Until an FC fibre plug is used, its polished ceramic tip must stay free of dust and touch nothing. The ferrule is 2.499 mm in diameter and ends 4.0 mm in front of the plug's nose, with a 0.5 mm chamfer. Round it the nose has a bore 4.4 mm across, open for 3.6 mm behind the nose face, where a fixed web closes it to 2.7 mm. The ferrule is sprung and gives way backwards above about 8 N. This part is pushed on and pulled off by hand, several times, and trapped air must escape. 400,000 a year, each thrown away or kept in a drawer.

A cheap, soft, one-shot moulding suits this: LDPE over a core pin.

The tube is 4.2 mm across at the head and tapers with the draft, so it enters the 4.4 mm mouth. It is 11.1 mm long overall, and its rim stops on the fixed web. The floor then stands 1.3 mm in front of the polished tip, however hard it is pushed.

A plain tight bore would trap air and need a close tolerance. Instead the bore is 2.6 mm, with three vee ribs whose tips lie on a 2.4 mm circle. They crush about 0.05 mm each on the ferrule, and air leaves between them. The ribs run over two thirds of the bore and grip about 4 mm of ferrule.

A 6.0 mm head, 2.2 mm thick with a rounded front edge, gives the fingers a hold.

The part in FreeCAD (millimetres):

```python
"""FC cap.

The origin is on the axis at the head's closed front, 7.5 in front of the plug's nose face when the cap is home; +Z runs back into the plug.
"""

from math import radians, tan

import FreeCAD as App
import Part
from FreeCAD import Vector

DRAFT = 0.6
CAP_RIB, CAP_GRIP, CAP_RIBBED = 0.2, 0.1, 2 / 3  # a cap's crush ribs, their squeeze on the ferrule, and their share of its bore
FC_FERRULE_D = 2.499
FC_MOUTH_L = 3.6
FC_CAP_D, FC_CAP_HEAD_D, FC_CAP_HEAD, FC_CAP_OUT = 4.2, 6.0, 2.2, 7.5
FC_CAP_L = FC_CAP_OUT + FC_MOUTH_L


def taper(length):
    """What the draft takes off a diameter or a width over a length."""
    return 2 * length * tan(radians(DRAFT))


d = FC_CAP_D
head_d = FC_CAP_HEAD_D
head = FC_CAP_HEAD
length = FC_CAP_L
ferrule_d = FC_FERRULE_D

grip = Part.makeCylinder(head_d / 2, head)
front = [e for e in grip.Edges if isinstance(e.Curve, Part.Circle) and e.Curve.Center.z < head / 2]
grip = grip.makeFillet(0.4 * head, front)

sleeve = Part.makeCone(d / 2, (d - taper(length - head)) / 2, length - head, Vector(0, 0, head))
piece = grip.fuse(sleeve)

bore = Part.makeCylinder((ferrule_d + 0.1) / 2, length - head, Vector(0, 0, head))

# three vee ribs grip the ferrule and let the air out
r = (ferrule_d - CAP_GRIP) / 2 + CAP_RIB
outline = Part.makePolygon([
    Vector(r + CAP_RIB, 0, head),
    Vector(r, CAP_RIB, head),
    Vector(r - CAP_RIB, 0, head),
    Vector(r, -CAP_RIB, head),
    Vector(r + CAP_RIB, 0, head),
])
rib = Part.Face(outline).extrude(Vector(0, 0, CAP_RIBBED * (length - head)))
ribs = [rib.rotated(Vector(0, 0, 0), Vector(0, 0, 1), angle) for angle in (0, 120, 240)]

result = piece.cut(bore).multiFuse(ribs).removeSplitter()
Part.show(result)
```
